- Seals a plate with air fittings to the front of a paint robot's elbow, so that solvent vapour stays out of the motor room.
- Mating faces: 210 × 104 mm with 6 mm corners, milled on the casing, flat on the plate.
- The casing's opening, centred, is 178 × 72 mm. Four hose fittings stand in a row along it, their nuts within 4 mm of one end, and must stay free.
- Six M5 screws pass through, at x = −97, 0 and 97 mm and y = ±44 mm from the centre.
- Inside pressure 2 kPa, 4 at most.
- Paint solvents and cleaning thinner reach the outer edge.
- The joint is opened now and then for service.
- Fitted thickness 1.2 mm; 200 a year.

Hydrocarbon solvents would swell or soften most common rubbers, so the material is FKM. Thinners with ketones or esters swell FKM too, but reach only its edge. Pressure hardly counts: 4 kPa on 178 × 72 mm lifts the plate with 51 N. What matters is even contact over the long sides, where the screws stand 97 mm apart.

The gasket therefore uses the whole face, a frame 16 mm wide. Sheet of 1.5 mm pressed to 1.2 gives 20% squeeze, enough to follow a plate that bows slightly between its screws.

The 5.5 mm screw holes lie in the middle of the frame, with 5.2 mm of rubber on either side, so the seal runs unbroken both inside and outside them. The casing has no studs to hang the gasket on, so the screws are put through the plate first, and carry the gasket by its holes while the plate goes on.

One flat piece cut from sheet has no glued corners to leak, and needs no mould.

The part in OpenSCAD (millimetres):

```openscad
// Port gasket.

$fn = 96;

GASKET_SHEET = 1.5;
CLEAR = 5.5;  // clearance hole for an M5 screw

// Port plate
outline = [210, 104];
radius = 6;
screws = [for (x = [-97, 0, 97], y = [-44, 44]) [x, y]];
rim = 16;

module rounded(size, r) {
    offset(r = r) offset(delta = -r) square(size, center = true);
}

linear_extrude(GASKET_SHEET)
    difference() {
        rounded(outline, radius);
        rounded(outline - 2 * [rim, rim], 6);
        for (p = screws) translate(p) circle(d = CLEAR);
    }
```
